- Purpose: holds a magnetic angle sensor's board in front of a gearbox's output shaft, centred on the magnet in the shaft's end to 0.25 mm.
- Datum: the shaft's axis and the gearbox's side face.
- Gearbox: round spigot 80 h8, 2.5 mm high; M8 threads at (0, ±47.5). The spigot is a ring, open to 65 mm inside, down to a shaft seal 3 mm below the face.
- The gearbox's hollow shaft, 40 mm across, turns inside that ring and reaches 3 mm out from the face.
- A shaft nut, 38 mm across, turns on the axis and reaches 13 mm out from the face.
- Board: 40 mm in x by 66 mm in y, with 3.2 mm holes at (0, ±27). Its inner face lies 23 mm from the gearbox's face, on bought M3 spacers, which come 15 mm long with a 6 mm stud.
- The board's 4 mm cable leaves toward −x and needs strain relief by a P-clip for M5.
- Load: only the cable's pull. Quantity: 600 a year.

The centring decides the form. Screws in clearance holes would not hold 0.25 mm, so the bracket locates on the spigot with a milled seat of 80.02 mm. Fit and h8 tolerance allow about 0.03 mm off centre, and the board's 3.2 mm holes on M3 add 0.1 mm.

With 15 mm spacers the plate has to be 8 mm thick to put the board at 23 mm. The blank is laser-cut from S235. The seat and the two M3 threads are then milled in one set-up, so they share one centre.

The seat is 3 mm deep. The spigot therefore ends 0.5 mm short of its floor, and the bracket beds on the gearbox's face. The floor keeps 5 mm for the M3 threads. The spacers' 6 mm studs come 1 mm through it, into the open middle of the spigot. A 42 mm bore clears the turning nut by 2 mm all round, and the hollow shaft's end, which comes level with the seat's floor, by 1 mm. The outline runs out 55 mm to each side, and an M5 thread at (−46, 11) takes the cable's clip.

The model, in CadQuery:

```python
"""Encoder bracket. Sits on the gearbox's spigot (80 h8), which keeps the board's sensor within 0.25 of the magnet's axis. A clip on its ear relieves the plug."""

import math
import cadquery as cq

HANDS = (1, -1)
GAP = 0.5  # between the spigot's end and the seat's floor
CLEAR = {3: 3.4, 4: 4.5, 5: 5.5, 6: 6.6, 8: 9, 10: 11}  # ISO 273 medium
SLIP = 0.02  # added to the spigot's diameter for the seat
LEAD = 0.5  # lead-in chamfers
GEAR_RING = 95
GEAR_SPIGOT = 80
GEAR_SPIGOT_T = 2.5
RING_HOLES = [(GEAR_RING / 2 * math.cos(k * math.pi / 4), GEAR_RING / 2 * math.sin(k * math.pi / 4)) for k in range(8)]
BRACKET_T, BRACKET_BORE, BRACKET_SEAT = 8, 42, GEAR_SPIGOT_T + GAP
ENCODER_POSTS = [(0, s * 27) for s in HANDS]
LEAD_CLIP_X = -46
LEAD_CLIP_SCREW = 11


def symmetric(*half):
    """The corners of one half, and their mirror images across x = 0."""
    return [*half, *((-x, y) for x, y in reversed(half))]


def bracket_blank():
    end, ear = GEAR_RING / 2 + 13, 9 - LEAD_CLIP_X
    return (
        cq.Workplane("XY")
        .polyline(symmetric((14, -end), (ear, -20), (ear, 20), (14, end)))
        .close()
        .extrude(BRACKET_T)
        .edges("|Z and (>X or <X)")
        .fillet(8)
        .edges("|Z and (>Y or <Y)")
        .fillet(6)
        .faces(">Z")
        .workplane(origin=(0, 0, 0))
        .pushPoints([(LEAD_CLIP_X, LEAD_CLIP_SCREW)])
        .hole(5)
        .pushPoints([(0, 0)])
        .hole(BRACKET_BORE)
        .pushPoints([RING_HOLES[2], RING_HOLES[6]])
        .hole(CLEAR[8])
    )


seat = cq.Workplane("XY").circle((GEAR_SPIGOT + SLIP) / 2).extrude(BRACKET_SEAT)

result = (
    bracket_blank()
    .cut(seat)
    .faces("<Z")
    .edges(cq.selectors.RadiusNthSelector(-1))
    .chamfer(LEAD)
    .faces(">Z")
    .workplane(origin=(0, 0, 0))
    .pushPoints(ENCODER_POSTS)
    .hole(3)
)
```
